Pesticide mix drawn from a spray drone's tank comes up through a flow meter and has to be shared among four pumps, at up to 4.8 l/min and under slight suction. All five units have 9.75 mm spigots with O-rings made for a 10 mm bore; measured from one crosswise axis, every spigot ends 15 mm away, has its ring 18.5 mm away and leaves its unit's body 26 mm away. The meter's spigot comes from below at the middle, and the pumps' come from the front at 25 and 75 mm either side; a wall stands 20 mm behind the axis, and the space is 210 mm long. One per drone, 10,000 a year.

A straight gallery with five sockets meets every spigot directly, without hoses or clamps. PP-GF30 resists the chemicals and moulds well, with a slide from each end and one for the four pump sockets.

The gallery is 176 mm long and 17 mm across, which leaves room at the wall behind. Its bore narrows from 12 mm at the ends to 10.4 mm in the middle, so that the two long cores draw. Liquid enters at the middle and divides, so each half carries 2.4 l/min at about 0.5 m/s.

Each socket is bored 10 mm from 14 to 24 mm off the axis. The spigot's end therefore keeps 1 mm of float, and its ring sits well inside the parallel length. A widened mouth leads the ring in. Behind the step the port narrows to about 8 mm.

The ends stay open where the cores leave, with a 12 mm seat, 6 mm deep, for a welded plug.

The part in OpenSCAD (millimetres):

```openscad
// Manifold.

$fn = 96;

DRAFT = 1;
PUMP_XS = [-75, -25, 25, 75];
GALLERY_HALF = 88;
PORT_D = 10;
PORT_END = -24;
eps = 0.01;

// Round boss, d across at z = 0 and narrowing toward z1, below it.
module peg(d, z1, angle = DRAFT) {
    tip = d / 2 + z1 * tan(angle);
    translate([0, 0, z1])
        cylinder(h = -z1, r1 = tip, r2 = d / 2);
}

module port() {
    rotate_extrude()
        polygon([
            [0, 0], [3.8, 0], [4.1, -14],
            [PORT_D / 2, -14], [PORT_D / 2, -22.4],
            [PORT_D / 2 + 0.6, PORT_END],
            [PORT_D / 2 + 0.6, PORT_END - eps], [0, PORT_END - eps]
        ]);
}

module gallery_bore() {
    rotate_extrude()
        polygon([
            [0, -GALLERY_HALF - eps], [6, -GALLERY_HALF - eps],
            [6, 6 - GALLERY_HALF], [5.2, 0], [6, GALLERY_HALF - 6],
            [6, GALLERY_HALF + eps], [0, GALLERY_HALF + eps]
        ]);
}

module at_pumps() {
    for (x = PUMP_XS)
        translate([x, 0, 0])
            rotate([90, 0, 0])
                children();
}

difference() {
    union() {
        rotate([90, 0, 90])
            cylinder(h = 2 * GALLERY_HALF, d = 17, center = true);
        at_pumps() peg(14.5, PORT_END, 0);
        peg(15.5, PORT_END);
    }
    rotate([90, 0, 90]) gallery_bore();
    port();
    at_pumps() port();
}
```
